Inside a ceiling fan, a plate is needed to hold the motor's sheet housing and its control board on a steel coupling, which has a 30 mm neck below a 38 mm shoulder that rests on the plate's top face, the datum. The housing lies on that face, flat out to 52 mm from the axis, and is held by six M4 screws from above on a 27 mm radius, at 30 degrees and every 60 degrees on; the board hangs with its upper side 25 mm below the datum on three self-clinching standoffs that need 4.2 mm holes on a 37 mm radius at 60, 180 and 300 degrees. The load is about 0.6 kg and knocks during cleaning, the air is dry, and the yearly number is 50,000.

A flat disc of DC01, 3 mm thick and 88 mm across, comes from one blanking die and welds to the neck. Its 30.2 mm bore leaves 0.1 mm all round, which centres it for the weld. The fillet goes underneath, because the housing needs a flat top.

The six M4 holes have collars raised 1.5 mm on the underside, so each thread is 4.5 mm long. The collars start 23.5 mm from the axis and leave 8.4 mm of flat plate round the bore for the weld.

The standoff holes lie between the threads, with 4.9 mm of steel to the rim, more than the plate's thickness. Zinc plating follows the welding, so the seam is covered as well.

The part in OpenSCAD (millimetres):

```openscad
// Flange. The plate's underside lies at z = 0 and its top face, the datum, at z = 3; the collars point down.

$fn = 96;

TAP_COLLAR = [[3, 1], [4, 1.5]];  // drawn round each tapped hole in sheet, for a thread at least one diameter long
SOCKET_NECK_D = 30;
FLANGE_R = 44;
FLANGE_T = 3;
FLANGE_BORE = SOCKET_NECK_D + 0.2;
HOUSING_SCREWS = [27, 30, 360, 6];  // radius, start angle, arc, count
SPACERS = [37, 60, 360, 3];
SPACER_D = 4.2;

eps = 0.01;
collar_h = lookup(4, TAP_COLLAR);

module polar_array(p) {
    for (i = [0 : p[3] - 1])
        rotate(p[1] + i * p[2] / p[3])
            translate([p[0], 0, 0])
                children();
}

module collars() {
    polar_array(HOUSING_SCREWS)
        translate([0, 0, -collar_h])
            cylinder(d = 4 + FLANGE_T, h = collar_h + eps);
}

module hole(d) {
    translate([0, 0, -collar_h - eps])
        cylinder(d = d, h = collar_h + FLANGE_T + 2 * eps);
}

difference() {
    union() {
        cylinder(r = FLANGE_R, h = FLANGE_T, $fn = 192);
        collars();
    }
    hole(FLANGE_BORE);
    polar_array(HOUSING_SCREWS) hole(4);
    polar_array(SPACERS) hole(SPACER_D);
}
```
